One medicine cabinet in each table needs a side skin through which a key can reach the lock; that makes 25 a year. The skin closes the side between a floor tray, whose flange reaches from 100 to 140 mm above the floor, and a top frame, whose flange hangs from 718 down to 688; it lies against the inside of both flanges, and the room between their corners runs from 1.5 to 365.5 mm behind the cabinet's front. Between tray and frame, a corner post's flange covers the skin's outside as far as 20 mm behind the front, and a rear panel's flange from 342 mm on; both are welded to it. At half depth the top frame carries one of the eight posts under the 67 kg glass top, which must also bear a push of 300 N. A handle's 10 mm rods pass through to a strong inner wall at 33.5 and 333.5 mm from the front, 671 up, and the 12 mm key barrel sits at 327 mm, 499 up.

The handle's load goes to the inner wall, but this panel helps to carry the glass from the top frame down to the floor tray. Even if the whole glass and the push came on this one side, about 960 N, its section of 359 x 1.2 mm would see 2.2 MPa; held at all four edges, it buckles at about 8 MPa. A flat blank of 1.2 mm DC01 is enough; it needs no bends, because flanges stiffen it on all four sides.

It is 359 wide and 590 high. That leaves 2.5 mm to the frame's corners at each side, and laps the lower flange by 25 and the upper by 17, enough for a row of spot welds.

The handle's rods get 12 mm holes, meant to keep their load off the panel. That leaves 1 mm all round, as much as the key barrel gets, because inner wall and panel are welded in separately too: in 11 mm holes, with 0.5 mm all round, a rod might bear on the panel or not go in. The key barrel gets 14 mm, 1 mm clear all round, because lock and panel reach their places through different welded parts. The panel is powdered with the welded shell, which also coats the cut edges.

The model, in CadQuery:

```python
"""Key side panel. x runs across its thickness, y backward from the cabinet's mid-depth, 183.5 behind its front, and z up from the floor."""

import cadquery as cq

CAB_D = 367
PANEL_T = 1.2
SIDE_Y, SIDE_Z = (4, CAB_D - 4), (115, 705)
HANDLE_D = 10
HANDLE_L = 300
HANDLE_Z = 671
HANDLE_Y = (CAB_D / 2 - HANDLE_L / 2, CAB_D / 2 + HANDLE_L / 2)
DRAWERS = [("shallow", 623), ("shallow", 555), ("deep", 451), ("tall", 329), ("deep", 181)]
LOCK_Y = 327
LOCK_RISE = 48
MEDICINE_LEVEL = 3
KEY_BARREL_HOLE = 14
KEY_BARREL_Z = DRAWERS[MEDICINE_LEVEL - 1][1] + LOCK_RISE

panel = (
    cq.Workplane("XY")
    .box(PANEL_T, SIDE_Y[1] - SIDE_Y[0], SIDE_Z[1] - SIDE_Z[0])
    .edges("|X")
    .fillet(2)
    .translate((0, sum(SIDE_Y) / 2 - CAB_D / 2, sum(SIDE_Z) / 2))
)

handle_holes = (
    cq.Workplane("YZ")
    .pushPoints([(y - CAB_D / 2, HANDLE_Z) for y in HANDLE_Y])
    .circle((HANDLE_D + 2) / 2)  # 1 clear all round, as at the key barrel
    .extrude(PANEL_T, both=True)
)

key_barrel_hole = (
    cq.Workplane("YZ")
    .center(LOCK_Y - CAB_D / 2, KEY_BARREL_Z)
    .circle(KEY_BARREL_HOLE / 2)
    .extrude(PANEL_T, both=True)
)

result = panel.cut(handle_holes).cut(key_barrel_hole)
```
